- Job: closes the lower left of the film former's housing and ties its front cheek to the rear one, which is screwed to the machine's wall.
- Datum: the cheeks' left edge (x = 0), the pack's centre line (y = 0) and its running level (z = 0).
- The cheeks stand 456 apart, inside to inside: from y = -187 at the front to y = 269 at the rear. Both have the outline (0, -8), (0, -118), (175, -240), (340, -240), (370, -115), (370, -8).
- A 6 mm table already joins the cheeks at the top.
- Hands must reach the lock nuts and a stop button's body from the right and from below: keep x over 240 open, and the left edge open above z = -55.
- Load: operators lean on the front cheek and strike its stop button.
- Dry food hall, wiped down; crumbs should slide off. One per line, 12 a year.

The table holds the front cheek only along its top, so a blow on the stop button would swing the cheek's lower edge. This sheet joins the cheeks again up to 232 lower, and the two together make a stiff box.

It follows the cheeks' outline in two flats: 58 upright and 213 sloping at 35 degrees. One fold of 55 degrees gives that from one 2 mm blank, with a 2 mm inside radius. The fold also stiffens the sheet across its 456 width.

The sheet ends at the foot of the slope, x = 175, z = -240, so crumbs slide off its edge and drop out below. A level flat from there to x = 230 would hold them on its 55 x 456, and the tie doesn't need it: the slope's foot already joins the cheeks 232 below the table.

It starts at z = -60 and ends at x = 175, which leaves the openings for hands. There are no holes; it is welded to both cheeks. 304 matches the welding and wiping; pickling after welding takes the heat tint off the seams, and passivating then restores them.

The model, in build123d:

```python
"""Former belly."""

from build123d import *

WORK_H = 930
SKIN_Y = 275
DECK_Y = -190
FORMER_LOW = 690
FORMER_SIDE = [(0, -8), (0, -118), (175, FORMER_LOW - WORK_H), (340, FORMER_LOW - WORK_H), (370, -115), (370, -8)]
WAYS = {"+x": (1, 0, 0), "-x": (-1, 0, 0), "+y": (0, 1, 0), "-y": (0, -1, 0), "+z": (0, 0, 1), "-z": (0, 0, -1)}


def plane(axis, offset):
    return axis.offset(offset) if isinstance(axis, Plane) else {"x": Plane.YZ.offset(offset), "y": Plane.XZ.offset(-offset), "z": Plane.XY.offset(offset)}[axis]


def outline(on, points):
    """A closed sketch through points (u, v) or (u, v, corner radius)."""
    with BuildSketch(on) as sketch:
        Polygon(*[p[:2] for p in points], align=None)
        for p in points:
            if len(p) > 2:
                fillet(sketch.vertices().sort_by_distance((*p[:2], 0))[0], p[2])
    return sketch.sketch


def prism(axis, start, end, *points, mode=Mode.ADD):
    extrude(outline(plane(axis, start), points), amount=end - start, dir=axis.z_dir if isinstance(axis, Plane) else WAYS["+" + axis], mode=mode)


def folded(axis, start, end, t, *points):
    """Sheet of thickness t to the left of a line of points; bends have the inside radius t, or the point's third number."""
    spots = [Vector(*p[:2]) for p in points]
    ways = [(b - a).normalized() for a, b in zip(spots, spots[1:])]
    right, left = [], []
    for p, here, u, v in zip(points, spots, [ways[0], *ways], [*ways, ways[-1]]):
        there, turn = here + Vector(-u.Y - v.Y, u.X + v.X) * t / (1 + u.dot(v)), u.cross(v).Z
        r = p[2] if len(p) > 2 else t
        right.append((here.X, here.Y, r + t * (turn > 0)) if abs(turn) > 1e-6 else (here.X, here.Y))
        left.append((there.X, there.Y, r + t * (turn < 0)) if abs(turn) > 1e-6 else (there.X, there.Y))
    prism(axis, start, end, *right, *left[::-1])


t = 2

with BuildPart() as p:
    # ends at the foot of the slope, where crumbs drop out
    folded("y", DECK_Y + 3, SKIN_Y - 6, t, (0, -60), *FORMER_SIDE[1:3])

result = p.part
```
